Shoes and trolleys knock against this cover, which closes the left side of a robot's base and must come off sideways for service while the body above stays on; 2,000 a year. From the floor under the robot's middle (x rearward, y right), a moving bumper below it ends at z 62 and stands at half axes of 250 and 240 mm, moving in by 3 mm, and a fixed top cover with its underside at z 193 ends at an oval with half axes of 218 and 208. Both ovals are squarer than an ellipse, with an exponent of 2.7 in place of 2. Steel ears with M4 threads at z 105 and 155 back it at the nose, at y -14 and x about -237 and -235, and at the tail, at y -92 and x about 230 and 227; it meets its right-hand counterpart at y 0, and leaves room at the tail for a panel 74 mm to each side at its top, z 176, which widens downward by 3.5 degrees a side and has upper corners of 14 mm radius.

An outside skin of this size with curves both ways is a job for moulding. ABS 3 mm thick takes the knocks.

The foot starts at z 63.5, 1.5 mm over the bumper, with half axes of 243 and 233 mm. That is 7 mm inside the bumper, so the bumper still leads when it is pushed in. The wall leans in by 6.5 mm up to z 180 and then bends over to the top cover's edge.

To come off sideways it can't be screwed from above. A ledge slides 8 mm under the top cover's edge with 0.3 mm of play and holds the upper rim. Four M4 screws at nose and tail do the rest. If the hollow corners at the ledge and under the rim were sharp, a knock could start a crack there. Under the rim they have a radius of 1.5 mm, half the wall. In the rebate it is 0.6 mm, since 1.5 mm would touch the top cover's edge.

The screws' holes look forward and rearward while the mould opens upward, so they are drilled afterwards, at 5 mm to take up the scatter of a large moulding. The end faces at the middle seam lean by 0.6 degrees for draft. Round the panel I leave a gap of 0.5 mm.

The part in CadQuery (millimetres):

```python
"""Left skirt."""

import math
import cadquery as cq

FAR = 600  # longer than any piece is wide
WALL = 3  # mouldings
INSIDE_R, ROOT_R = WALL / 2, 0.6  # hollow corners; the smaller where the top's edge lies close
SEAM = 0.5  # gap between two covers
SHUT_OFF_DRAFT = 3.5
COARSE = {4: 5, 5: 6.6}  # in large mouldings, whose hole patterns scatter
BASE_HALF = (250, 240)  # half length, half width
BASE_FULL = 2.7  # 2 is an ellipse, more is squarer
BUMPER_Z = 30
BUMPER_TOP = 62
BUMPER_GAP = 1.5  # under the skirts
BASE_Z, BASE_BEVEL_Z, BASE_TOP = BUMPER_TOP + BUMPER_GAP, 180, 196
BASE_WALL = ((BASE_Z, 7), (BASE_BEVEL_Z, 13.5))
BASE_BEVEL = ((BASE_BEVEL_Z, 13.5), (188.5, 17.5), (BASE_TOP, 24))
POST_L = 46
BASE_TOP_INSET, SKIRT_LEDGE, LEDGE_PLAY = 32, 8, 0.3  # each skirt's ledge slides under the top's edge
SKIRT_SEAM_LEAN = 0.6  # the draft of the skirts' ends
NOSE_EAR = (-24, 24)
TAIL_EAR = (82, 102)
SKIRT_SCREW_Y, SKIRT_SCREW_Z = 14, (105, 155)  # at the nose; at the tail they stand in the middle of the ear
PANEL_HALF, PANEL_TOP, PANEL_R = 74, 176, 14
STOP_SEAT_X = 208


def sin(degrees):
    return math.sin(math.radians(degrees))


def cos(degrees):
    return math.cos(math.radians(degrees))


def tan(degrees):
    return math.tan(math.radians(degrees))


def base_oval(z, inset):
    """A full oval across the robot, at one height."""
    steps = 18
    length, half = (size - inset for size in BASE_HALF)
    points = []
    for k in range(steps + 1):
        c, s = cos(180 * k / steps), abs(sin(180 * k / steps))
        r = (abs(c) ** BASE_FULL + s**BASE_FULL) ** (-1 / BASE_FULL)
        points.append(cq.Vector(r * c * length, r * s * half, z))
    ways = [cq.Vector(0, way * half * math.pi / steps, 0) for way in (1, -1)]
    side = cq.Edge.makeSpline(points, tangents=ways, parameters=list(range(steps + 1)), scale=False)
    return cq.Wire.assembleEdges([side, side.mirror("XZ")])


def base_skin(end, y, z, depth=0):
    """The point of the skirt's nose (-1) or tail (1) at that place, that far under the show face."""
    (foot, foot_inset), (top, top_inset) = BASE_WALL
    length, half = (size - depth - foot_inset - (top_inset - foot_inset) * (z - foot) / (top - foot) for size in BASE_HALF)
    return cq.Vector(end * length * (1 - (abs(y) / half) ** BASE_FULL) ** (1 / BASE_FULL), y, z)


def ear_seat(end, span):
    """The plane of an ear whose edges touch the skirt's inside; its normal points out, and its y up."""
    a, b = (base_skin(end, y, SKIRT_SCREW_Z[1], WALL + 0.05) for y in sorted(span)[::end])
    low, high = (base_skin(end, sum(span) / 2, z) for z in SKIRT_SCREW_Z)
    return cq.Plane(origin=(a + b) * 0.5, xDir=b - a, normal=(b - a).cross(high - low))


def skirt_screws(side):
    """For each screw of the left (-1) or right (1) skirt: its seat on the show face."""
    ends = (
        (-1, SKIRT_SCREW_Y, ear_seat(-1, NOSE_EAR)),
        (1, sum(TAIL_EAR) / 2, ear_seat(1, [side * y for y in TAIL_EAR])),
    )
    return [cq.Plane(base_skin(end, side * y, z), ear.xDir, ear.zDir) for end, y, ear in ends for z in SKIRT_SCREW_Z]


def sunk_rows(wall, bevel, depth):
    """Rows of a wall and the bevel at its end, moved into the material by depth."""
    shares = [k / (len(bevel) - 1) for k in range(len(bevel))]
    rows = [(z - depth * (0.3 + 0.7 * f), inset + depth * (1 - 0.6 * f)) for (z, inset), f in zip(bevel, shares)]
    return [(wall[0] - bool(depth), wall[1] + depth), rows[0]], rows


def loft_ovals(rows):
    return cq.Workplane(obj=cq.Solid.makeLoft([base_oval(*row) for row in rows]))


def skirt_form(depth):
    wall, bevel = sunk_rows(BASE_WALL[0], BASE_BEVEL, depth)
    ledge, edge = BASE_TOP - WALL - LEDGE_PLAY - depth, BASE_TOP_INSET - SEAM - depth
    rebate = loft_ovals([(ledge, edge), (ledge + 10, edge - 10 * tan(SHUT_OFF_DRAFT))])  # for the top
    return loft_ovals(wall).union(loft_ovals(bevel)).cut(rebate)


def panel_outline(grow=0):
    """The rear panel's outline, pushed along x."""
    flare = (PANEL_TOP - BUMPER_Z) * tan(SHUT_OFF_DRAFT)
    half, top = PANEL_HALF + grow, PANEL_TOP + grow
    return (
        cq.Workplane("YZ")
        .workplane(offset=STOP_SEAT_X - 20)
        .polyline([(-half - flare, BUMPER_Z), (half + flare, BUMPER_Z), (half, top), (-half, top)])
        .close()
        .extrude(FAR / 4)
        .edges("|X")
        .edges(">Z")
        .fillet(PANEL_R + grow)
    )


def skirt_moulding(side):
    skirt = skirt_form(0).cut(skirt_form(WALL))
    for z, radius in ((BASE_TOP - WALL - LEDGE_PLAY, ROOT_R), (BASE_TOP - WALL, INSIDE_R)):  # in the rebate, and under the rim
        skirt = skirt.edges().filter(lambda e: abs(e.Center().z - z) < 0.01).fillet(radius)
    opening = cq.Solid.extrudeLinear(base_oval(BASE_BEVEL_Z, BASE_TOP_INSET + SKIRT_LEDGE), [], cq.Vector(0, 0, POST_L))
    across = cq.Vector(0, side * cos(SKIRT_SEAM_LEAN), -side * sin(SKIRT_SEAM_LEAN))
    half_space = (
        cq.Workplane(cq.Plane(origin=(0, 0, (BASE_Z + BASE_TOP) / 2), xDir=(1, 0, 0), normal=across))
        .workplane(offset=SEAM / 2)
        .rect(FAR, FAR)
        .extrude(FAR)
    )
    return skirt.cut(opening).cut(panel_outline(SEAM)).intersect(half_space)


side = -1

skirt = skirt_moulding(side)
for seat in skirt_screws(side):
    skirt = skirt.cut(cq.Workplane(seat).circle(COARSE[4] / 2).extrude(3 * WALL / 2, both=True))

result = skirt
```
